Please design the fixed upright that a ring of pipette holders turns on. Height 0 is the top of the collar that carries it.

Below 0 the collar has a socket 12 mm in diameter and 13 mm deep; its neck is 16 mm across. An M6 screw comes up the axis, and its tip ends at height 2.

The ring runs on two plastic bushes of 12 mm bore, covering heights 123 to 132 and 204.5 to 213.5. A thrust washer, 12 × 18 × 1 mm, lies under the lower one at height 122 and must lie flat. Above the upper bush, an M5 × 12 screw holds a 15 mm washer and a lock washer, 2.2 mm thick together. Leave 0.5 mm of end play.

Loads are 60 N upward and 1.9 N m of tilt. Water and ethanol reach it. We build 3,000 a year.

Bright 16 mm aluminium bar matches the collar's neck and needs no turning where it shows. The bottom spigot is 11.96 mm in diameter and 12 mm long, short of the socket's floor, so the shoulder takes the clamp. It is tapped M6, 17 mm deep, and the screw engages 13 mm, because the centre takes the first 0.9 mm of thread.

At height 122 the bar steps down to the journal. Its diameter is 11.9 mm, 0.1 mm under the bushes. Only two lands at its ends run in them, so the long middle is relieved to 11.4 mm and just the lands need a fine finish. A groove 0.4 mm high at the shoulder removes the corner radius, and the thrust washer lies flat.

The top is at 214, which sets the 0.5 mm of end play, and is tapped M5. Tilt gives 1,900 / 145 = 13 MPa in the relieved section. The journal is turned on a centre because the piece is 226 mm long and slender.

The part in OpenSCAD (millimetres):

```openscad
// Post.

$fn = 96;

BREAK = 0.3;  // chamfer at seams
BASE_Z = 2.5;
BASE_H = 7.5;
SEAT_DEPTH = 1.5;
COLLAR_Z = BASE_Z + BASE_H - SEAT_DEPTH;
COLLAR_H = 22;
POST_Z = COLLAR_Z + COLLAR_H;
POST_D = 16;
BORE = 12;  // of collar and bushes
JOURNAL_D = BORE - 0.1;  // the bushes still run free when wet and cold
// the journal is relieved between its two lands and at its shoulder
LAND_L = 14;
RELIEF_D = 11.4;
RAMP_L = 1;
UNDERCUT_L = 0.4;  // lets the thrust washer lie flat
SPIGOT_D = BORE - 0.04;
SPIGOT_L = 12;
END_PLAY = 0.5;  // outlasts the hub's tolerance and its growth at 40 C
BASE_THREAD = 6;
BASE_THREAD_L = 17;
TOP_THREAD = 5;
TOP_THREAD_L = 14;
TAP_DRILL = [[5, 4.2], [6, 5]];  // thread, drill
DRILL_PAST = 4;
CENTRE_OVER = 1;  // a 60 degree centre, this much wider than the thread
BUSH_T = 1;
SHIM_T = 1;
ROTOR_Z = 154.5;
HOLE_Z = 91;
EYE_H = 5;
DECK_Z = HOLE_Z - EYE_H / 2;
SHOULDER = ROTOR_Z - BUSH_T - SHIM_T - POST_Z;
POST_L = ROTOR_Z + DECK_Z + BUSH_T + END_PLAY - POST_Z;
eps = 0.01;

// Radius and height from the post's top down to its shoulder: land, relief, land, undercut.
function journal_outline() =
    let (
        land = JOURNAL_D / 2,
        relief = RELIEF_D / 2,
        upper = POST_L - LAND_L,
        lower = SHOULDER + LAND_L,
        undercut = SHOULDER + UNDERCUT_L
    )
    [
        [land - 2 * BREAK, POST_L],
        [land, POST_L - 2 * BREAK],
        [land, upper],
        [relief, upper - RAMP_L],
        [relief, lower + RAMP_L],
        [land, lower],
        [land, undercut + BREAK],
        [relief, undercut],
        [relief, SHOULDER]
    ];

module section() {
    r = POST_D / 2;
    spigot = SPIGOT_D / 2;
    polygon(concat(
        [[0, POST_L]],
        journal_outline(),
        [
            [r - BREAK, SHOULDER],
            [r, SHOULDER - BREAK],
            [r, BREAK],
            [r - BREAK, 0],
            [spigot, 0],
            [spigot, -SPIGOT_L + 2 * BREAK],
            [spigot - 2 * BREAK, -SPIGOT_L],
            [0, -SPIGOT_L]
        ]
    ));
}

// Threaded hole with its centre, down from z = 0.
module tapped_hole(thread, length) {
    drill = lookup(thread, TAP_DRILL) / 2;
    centre = (thread + CENTRE_OVER) / 2;
    rotate_extrude()
        polygon([
            [0, -length - DRILL_PAST],
            [drill, -length - DRILL_PAST],
            [drill, -length],
            [thread / 2, -length],
            [thread / 2, -CENTRE_OVER / 2 / tan(30)],
            [centre, 0],
            [centre, eps],
            [0, eps]
        ]);
}

module post() {
    difference() {
        rotate_extrude() section();
        translate([0, 0, -SPIGOT_L])
            mirror([0, 0, 1])
                tapped_hole(BASE_THREAD, BASE_THREAD_L);
        translate([0, 0, POST_L])
            tapped_hole(TOP_THREAD, TOP_THREAD_L);
    }
}

post();
```
